- Shuts a speed controller's case on a drone's arm, and is the motor's foundation.
- Datum: the rotor's axis. Plus is toward the arm's tip.
- Case: from -80 to +46 mm, 56 wide, corner radius 7. Its M4 screws come up from below at -73 and +39, 22 mm to either side, and reach 4 mm into the lid.
- Motor on top: four M4 screws from below on a 42 mm circle, at 45 degrees. A screw head 9.5 mm across turns with the shaft and stands 0.75 mm below the motor's foot.
- Motor leads come down at +35 through a grommet for an 11 mm hole.
- Controller underneath: M3 screws from above at -55, 20 mm to either side. Its heat must leave through the lid, into a heat sink glued on top from -78 to -54, 32 mm wide.
- Loads: 210 N up and 7 N m at the motor. 2,400 a year, outdoors.

Motor, case and controller all want one flat, stiff plate that conducts heat. It is laser-cut from 5 mm 6061-T6, and the threads are tapped afterwards.

Thrust bends it between the case's screws, 112 mm apart. The nearer pair takes 210 x 73 / 112 = 137 N at 39 mm, so at most 5.3 N m at the rotor's axis. There the plate is 56 - 18 = 38 mm wide, with 158 mm³: 34 MPa. Strength would allow less, but 3 mm would be (5 / 3)³ = 4.6 times softer under a spinning rotor, and would leave four turns of M4 thread, where the screws' 4 mm in this plate gives nearly six.

The 18 mm hole in the middle clears the turning screw head. Motor and controller screws have plain 4.5 and 3.4 mm holes. The outline follows the case, so rain finds no ledge.

The part in FreeCAD (millimetres):

```python
"""Case lid."""

import math
import FreeCAD as App
import Part
from FreeCAD import Vector

CASE_FROM = -80
CASE_TO = 46
CASE_W = 56
CASE_POSTS = [(x, y) for x in (CASE_FROM + 7, CASE_TO - 7) for y in (-22, 22)]      # far enough out for a key from below to pass beside the arm
ESC_SCREWS = [(-55, -20), (-55, 20)]
PHASE_AT = 35
PHASE_HOLE = 11
LID_T = 5
BASE_SCREW_R = 21
CLEAR = {3: 3.4, 4: 4.5, 5: 5.5, 6: 6.6}


def sin(a):
    return math.sin(math.radians(a))


def cos(a):
    return math.cos(math.radians(a))


def on_circle(r, count, first=0):
    return [(r * cos(first + 360 * k / count), r * sin(first + 360 * k / count)) for k in range(count)]


def through(spots, d):
    return [Part.makeCylinder(d / 2, LID_T + 2, Vector(x, y, -1)) for x, y in spots]


BASE_SCREWS = on_circle(BASE_SCREW_R, 4, 45)
LID_TAPS = through(CASE_POSTS, 4)
LID_HOLES = [*LID_TAPS, *through(ESC_SCREWS, CLEAR[3])]

lid = Part.makeBox(CASE_TO - CASE_FROM, CASE_W, LID_T, Vector(CASE_FROM, -CASE_W / 2, 0))
lid = lid.makeFillet(7, [e for e in lid.Edges if e.BoundBox.ZLength > LID_T / 2])
lid = lid.cut([*through(BASE_SCREWS, CLEAR[4]), *through([(0, 0)], 18), *through([(PHASE_AT, 0)], PHASE_HOLE)])
lid = lid.cut(LID_HOLES)

result = lid
Part.show(result)
```
